Needed: 900 a year of a holder for the hydraulic absorber that ends a slide's stroke on a take-out robot.

The slide runs along an upright profile face. A T-slot for M6 nuts runs lengthwise in that face, and the holder must be adjustable along it. Take the slot's centre line on the face as datum.

- The absorber has an M14 x 1.5 body and lies parallel to the slot, 22 mm below it and 14 mm off the face.
- Its lock nut, 19 mm across flats, tightens against the holder.
- The moving slide passes 28 mm off the face.
- Guide blocks pass above, from 23 mm over the slot.
- Each stop gives about 0.4 kN on average, and up to 0.8 kN if the absorber is badly set.
- Oily air, a stop every few seconds.

The absorber sits off to one side of the slot that holds it, so the holder is a flat foot with a lug reaching down. It is milled from a 6061 block.

The foot is 48 mm long and 8 thick, with 6.6 mm holes 32 mm apart, one on each side of the lug. It ends 7 mm below the slot. The lock nut's corners begin 11 mm below it, so the nut turns freely beside the foot. They also stay 3 mm off the profile.

The lug is 10 mm thick, threaded M14 x 1.5 right through, and stands 26 mm off the face. That leaves 2 mm to the passing slide.

At 0.8 kN the lug bends 15 mm from the foot's edge: 12 N m on 433 mm³ is 28 MPa. Radii of 4 mm ease the corners where lug and foot meet.

The part in CadQuery (millimetres):

```python
"""Absorber holder, from the slot's centre line on the profile's face: x runs down, y along the slot and z off the face."""

import cadquery as cq

CLEAR = {3: 3.4, 4: 4.5, 5: 5.5, 6: 6.6, 8: 9, 10: 11, 16: 17.5}
ABSORBER_THREAD = 14
HOLDER_T = 10
HOLDER_BASE = 8
HOLDER_SCREWS = [(0, -16), (0, 16)]
STOP_OFF = 14
STOP_DROP = 22

lug, end = HOLDER_T / 2, STOP_DROP + 12

base = (
    cq.Workplane("XY")
    .polyline([(-8, -24), (7, -24), (7, -lug), (end, -lug), (end, lug), (7, lug), (7, 24), (-8, 24)])
    .close()
    .extrude(HOLDER_BASE)
    .edges("|Z").edges("<Y or >Y").fillet(2)
    .edges("|Z").edges(cq.selectors.BoxSelector((6, -lug - 1, -1), (8, lug + 1, HOLDER_BASE + 1))).fillet(4)
    .faces(">Z").workplane(origin=(0, 0, 0))
    .pushPoints(HOLDER_SCREWS)
    .hole(CLEAR[6])
)

upright = (
    cq.Workplane("XY", origin=(-8, 0, 0))
    .box(end + 8, HOLDER_T, STOP_OFF + 12, centered=(False, True, False))
)

thread = (
    cq.Workplane("XZ")
    .center(STOP_DROP, STOP_OFF)
    .circle(ABSORBER_THREAD / 2)
    .extrude(lug, both=True)
)

result = base.union(upright).cut(thread)
```
